Housing of a tabletop isolation platform, below its floating top. Datum: centre of the underside, front at -y, mm.
- Feet (30 mm) and springs at (±130, ±180), 274 N each. Spring screws M4, from below: x ±90 and ±170, y ±92.5 and ±167.5.
- Valve screws M4: (-62, -109), (-78, -94), (78, -109), (62, -94), (-8, 109), (8, 94).
- Standoffs, 4.2 mm: x ±7, y -98, -23, 15.
- Front wall: M6 air ports at x -2 and 80, z 11.5; 8 mm earth socket at x -133, z 13.5.
- Four screws, fitted from below, hang from the top at (±176, ±226): 8 mm shank, 28 mm head, upper face z 15. They catch a lifted top, but clear 6 mm rise, 3 mm sway.
- The 400 x 500 top reaches down to z 27.
- Carried by hand at the long sides, 20 kg; guard rails at x ±186.
- 300 a year.

At 300 a year, folded sheet needs no tooling of its own. I use 2 mm DC01, laser cut, bent to a 1 mm inside radius, welded at the corners and powder coated. The earth socket's hole is masked, since powder there would insulate the socket from the tray. The tray is 398 x 498 x 25 mm, which leaves 2 mm under the top.

The walls turn inwards as 15 mm flanges. They stiffen the rim and catch the hanging screws: the flange's edge stands 4 mm from each shank, and its underside, at z 23, lies 8 mm above the head. Both exceed the normal travel. The heads pass through 29 mm holes in the floor.

Each long side has a hand notch, 100 mm long and 15 mm high, which runs 13 mm into the floor, up to the guard rail.

The lower bend of the long sides stops short of the corners, 12.5 mm at each end, so that the last two bends fit between the end flanges. The corner welds run on over that length. All screw and port holes are cut in the flat.

The part in build123d (millimetres):

```python
"""Base tray."""

from build123d import *

BASE_W, BASE_D, BASE_H = 398, 498, 25
BASE_T, BEND_R, FLANGE = 2, 1, 15  # sheet, inside radius and return flange
SEAM = 0.2  # corner seams and their reliefs are drawn as folded, before welding
PUNCH_ROOM = 12.5  # the last two bends fit between the end flanges; the corner welds run on this far
FOOT_H = 5
NOTCH_L, NOTCH_H, NOTCH_R, NOTCH_IN = 100, 15, 10, 13
PORT_X, PORT_Z, PORT_HOLE = (-2, 80), FOOT_H + 11.5, 6.4  # supply, exhaust
SOCKET_X, SOCKET_Z, SOCKET_HOLE = -133, FOOT_H + 13.5, 8
FRONT = -BASE_D / 2
FLOOR_Z = FOOT_H + BASE_T
SPRING_X, SPRING_Y = 130, 180
TANK_L = 100
LID_SCREW_R = 40
SIDE_PLAY = 3
HOLD_D = 8
HOLD_ACCESS = 29
HOLD_PLAY = SIDE_PLAY + 1
HOLD_INSET = FLANGE + HOLD_PLAY + HOLD_D / 2
VALVE_X = 70
VENT_X = -9
VALVE_SCREWS = [(-5, 8), (-20, -8)]
PIVOT_X = 14
ARM = 98
PAD_Y = 226
PAD_X = PIVOT_X + ARM
UNION_HOLES = [(-7, 7), (7, 7)]
LOW, HIGH, STANDOFF_D = 6, 18, 4.2
VALVE_Y = PAD_Y - PAD_X
FEED_Y, VENT_Y, TEE_Y = -30, -VALVE_Y - VENT_X, 8
CLEAR = {3: 3.4, 4: 4.5}
CORNERS = [(1, 1), (-1, 1), (-1, -1), (1, -1)]
SPRINGS = [Pos(i * SPRING_X, j * SPRING_Y) * Rot(Z=-90 * j) for i, j in CORNERS]
VALVES = [Pos(x, j * VALVE_Y, FLOOR_Z) * Rot(Z=90 * j) for x, j in [(-VALVE_X, -1), (VALVE_X, -1), (0, 1)]]
UNIONS = [Pos(0, FEED_Y, FOOT_H + LOW), Pos(0, VENT_Y, FOOT_H + HIGH), Pos(0, TEE_Y, FOOT_H + HIGH)]
HOLD_DOWNS = [Pos(i * (BASE_W / 2 - HOLD_INSET), j * (BASE_D / 2 - HOLD_INSET)) for i, j in CORNERS]
MOUNT_HOLES = [(x, s * LID_SCREW_R) for x in (TANK_L / 8, 7 * TANK_L / 8) for s in (1, -1)]
FLOOR_HOLES = {CLEAR[4]: [s * Pos(h) for s in SPRINGS for h in MOUNT_HOLES] + [v * Pos(h) for v in VALVES for h in VALVE_SCREWS],
               STANDOFF_D: [u * Pos(h) for u in UNIONS for h in UNION_HOLES], HOLD_ACCESS: HOLD_DOWNS}
UP = (Align.CENTER, Align.CENTER, Align.MIN)


def plan(places):
    return [(p.position.X, p.position.Y) for p in places]


def tray(w, d, h, t, flange=0):
    """A folded tray on z = 0, with or without mitred return flanges. The end walls lap the side walls."""
    r = BEND_R + t
    straight = h - (2 * r if flange else r)
    with BuildPart() as p:
        Box(w - 2 * r, d - 2 * r, t, align=UP)
        for plane, across, along, lap in [(Plane.XZ, w, d, t + SEAM), (Plane.YZ, d, w, 0)]:
            with BuildSketch(plane):
                with Locations((0, r + straight / 2)):
                    RectangleRounded(across, straight + 2 * r, r)
                    RectangleRounded(across - 2 * t, straight + 2 * BEND_R, BEND_R, mode=Mode.SUBTRACT)
                Rectangle(across - 2 * r, 4 * h, mode=Mode.SUBTRACT)
                Rectangle(2 * across, 2 * h, mode=Mode.INTERSECT)
            extrude(amount=along / 2 - r, both=True)
            with BuildSketch(plane), Locations((0, r + straight / 2)), GridLocations(across - t, 0, 2, 1):
                Rectangle(t, straight)
            extrude(amount=along / 2 - lap, both=True)
            if flange:
                with BuildSketch(Plane.XY.offset(h)), PolarLocations(across / 2 - r, 2, 0 if lap else 90):
                    Trapezoid(along - 2 * (r + SEAM), flange - r, 45, rotation=90, align=(Align.CENTER, Align.MIN))
                extrude(amount=-t)
    return p.part


with BuildPart() as p:
    add(tray(BASE_W, BASE_D, BASE_H, BASE_T, FLANGE))
    r = BEND_R + BASE_T
    with GridLocations(BASE_W - r, BASE_D - 2 * r - PUNCH_ROOM, 2, 2):
        Box(r, PUNCH_ROOM, r, align=UP, mode=Mode.SUBTRACT)
    for side in (1, -1):  # hand notches
        with BuildSketch(Plane.YZ.offset(side * BASE_W / 2)):
            RectangleRounded(NOTCH_L, 2 * NOTCH_H, NOTCH_R)
        extrude(amount=-side * NOTCH_IN, mode=Mode.SUBTRACT)
    with BuildSketch(Plane.XZ.offset(-FRONT)):
        with Locations(*[(x, PORT_Z - FOOT_H) for x in PORT_X]):
            Circle(PORT_HOLE / 2)
        with Locations((SOCKET_X, SOCKET_Z - FOOT_H)):
            Circle(SOCKET_HOLE / 2)
    extrude(amount=-BASE_T, mode=Mode.SUBTRACT)
    with BuildSketch():  # screw holes
        for d, places in FLOOR_HOLES.items():
            with Locations(*plan(places)):
                Circle(d / 2)
    extrude(amount=BASE_T, mode=Mode.SUBTRACT)

result = p.part
```
